A robot's cable bundle climbs the outer side of its lower arm and must leave sideways, close to the elbow's axis, so that bending the elbow twists it instead of pulling it. Design the piece that holds the bundle's clamp there.

Datum: x forward, y across the arm (outward is negative), z up the arm from the shoulder axis. The elbow's axis lies along y at x = 0, z = 790.

- Two bosses on the arm end at y = -231, with M6 threads at x = -18, z = 682 and 708. The upper screw also holds a small hose clamp.
- The bundle's clamp has one M6 screw along x, at y = -262, z = 752, and bears on a face at x = -1. The bundle's centre is then at z = 773. A lock nut behind the face takes the screw.
- A cable cover ends at z = 660.
- The loop weighs about 1 kg and sees 3 g, so 30 N in any direction.
- Quantity: 1,500 a year.

The clamp's face stands square to the bosses' face, so one bend joins the two. I laser-cut the blank from 3 mm S355 in a cold-forming grade and fold it with a 3 mm inside radius, then paint it.

The foot is 28 mm wide and 46 mm long, from z = 672 to 718, which covers both bosses and stays 12 mm above the cable cover. From it a post rises to z = 762 and leans outward to the clamp's screw. All holes are 6.6 mm for M6.

The worst load is 30 N along x at the bundle, 55 mm above the foot. There the post is 25 mm wide: 30 x 55 / (25 x 3²/6) = 44 MPa, far below yield. Thinner sheet would also hold, but the post should not sway each time the arm stops.

The part in FreeCAD (millimetres):

```python
"""Sleeve bracket."""

import math
import FreeCAD as App
import Part
from FreeCAD import Vector

CLEAR = {3: 3.4, 4: 4.5, 5: 5.5, 6: 6.6, 8: 9, 10: 11, 12: 13.5, 16: 18}  # ISO 273 medium, but for M16, which has 17.5 there

BOSS_Y = -231
POST_CLIP = Vector(-1, -262, 752)
POST_T, POST_Z, POST_FOOT, POST_HOLES = 3, (672, 718, 762), 28, [(-18, 682), (-18, 708)]


def fold(x, y, z, height, foot, t):
    """A flange of sheet: the bend at the outer corner (x, y), and a leg that ends at x - foot."""
    centre = Vector(x - 2 * t, y - 2 * t, z)

    def bend(r, angle):
        a = math.radians(angle)
        return centre + Vector(r * math.cos(a), r * math.sin(a), 0)

    outer = [bend(2 * t, a) for a in (0, 45, 90)]
    inner = [bend(t, a) for a in (90, 45, 0)]
    end = [Vector(x - foot, y, z), Vector(x - foot, y - t, z)]
    root = [Vector(x - t, y - 3 * t, z), Vector(x, y - 3 * t, z)]
    wire = Part.Wire([
        Part.Arc(*outer).toShape(),
        Part.makeLine(outer[-1], end[0]),
        Part.makeLine(end[0], end[1]),
        Part.makeLine(end[1], inner[0]),
        Part.Arc(*inner).toShape(),
        Part.makeLine(inner[-1], root[0]),
        Part.makeLine(root[0], root[1]),
        Part.makeLine(root[1], outer[0]),
    ])
    return Part.Face(wire).extrude(Vector(0, 0, height))


POST_ROOT = BOSS_Y - 2 * POST_T
POST = [(POST_ROOT, POST_Z[0]), (POST_ROOT, POST_Z[1]), (POST_ROOT - 10, POST_Z[1]), (POST_CLIP.y + 10, POST_Z[2]), (POST_CLIP.y - 10, POST_Z[2]),
        (POST_CLIP.y - 10, POST_Z[1]), (POST_ROOT - 14, POST_Z[0])]

corners = [Vector(POST_CLIP.x - POST_T, y, z) for y, z in POST]
post = Part.Face(Part.makePolygon(corners + corners[:1])).extrude(Vector(POST_T, 0, 0))
flange = fold(POST_CLIP.x, BOSS_Y, POST_Z[0], POST_Z[1] - POST_Z[0], POST_FOOT, POST_T)
bracket = post.fuse(flange).removeSplitter()

holes = [Part.makeCylinder(CLEAR[6] / 2, POST_T + 2, POST_CLIP - Vector(POST_T + 1, 0, 0), Vector(1, 0, 0))]
for x, z in POST_HOLES:
    holes.append(Part.makeCylinder(CLEAR[6] / 2, POST_T + 2, Vector(x, BOSS_Y - POST_T - 1, z), Vector(0, 1, 0)))

result = bracket.cut(holes)
Part.show(result)
```
